- Holds a key hinge rod endwise; one at each end. Fingers alone must undo it when the keys come off for cleaning.
- Datum: the rod's shoulder. The rod is 3 mm in diameter up to there. Beyond it come 1 mm of relief and then an M2.5 thread that ends 5 mm out.
- The nut tightens on the shoulder. The last hinge post, an eye of 6.6 mm diameter with a 3.05 mm hole, lies 0.2 mm behind it and must stay free.
- Room: 10 mm outward along the rod, and 8 mm from its axis down to the bridge.
- End thrust from the keys about 3 N.
- Sweat; silver-plated neighbours.
- 400 a year.

Fingers need a rim they can grip, so the nut is a small knurled thumb nut, turned from nickel silver bar and tapped M2.5 right through.

The neck, 5.5 mm in diameter and 3 mm long, bears on the rod's shoulder and is far too wide for the post's 3.05 mm hole, so the rod can't escape. It also sets the knurl 3 mm out from the post, where a fingertip and thumb can reach it.

The head is 8 mm across with 26 notches and rounded edges, which leaves 4 mm above the bridge. At 5.4 mm overall, the nut covers the rod's end by 0.4 mm, so no thread sticks out to catch a sleeve. About 4 mm of thread engages, nearly nine turns, ample for 3 N.

CAD program (FreeCAD, mm):

```python
"""Rod nut."""

import FreeCAD as App
import Part
from FreeCAD import Vector

NUT_LONG = 5.4


def nut_blank():
    half = Part.Face(
        Part.makePolygon(
            [
                Vector(1.25, 0, 0),  # M2.5
                Vector(2.75, 0, 0),
                Vector(2.75, 0, 3),
                Vector(4, 0, 3),
                Vector(4, 0, NUT_LONG - 0.3),
                Vector(1.25, 0, NUT_LONG),
                Vector(1.25, 0, 0),
            ]
        )
    )
    solid = half.revolve(Vector(0, 0, 0), Vector(0, 0, 1), 360)
    rims = [
        e
        for e in solid.Edges
        if isinstance(e.Curve, Part.Circle) and abs(e.Curve.Radius - 4) < 1e-6
    ]
    return solid.makeFillet(0.3, rims)


blank = nut_blank()
diameter = 8
teeth = 26

# square bar with one corner pointing at the axis
notch = Part.makeBox(0.5, 0.5, 40, Vector(-0.25, -0.25, -20))
notch = notch.rotated(Vector(0, 0, 0), Vector(0, 0, 1), 45)
notch = notch.translated(Vector(diameter / 2 + 0.1, 0, 0))

notches = [
    notch.rotated(Vector(0, 0, 0), Vector(0, 0, 1), 360 * i / teeth)
    for i in range(teeth)
]

result = blank.cut(notches)
Part.show(result)
```
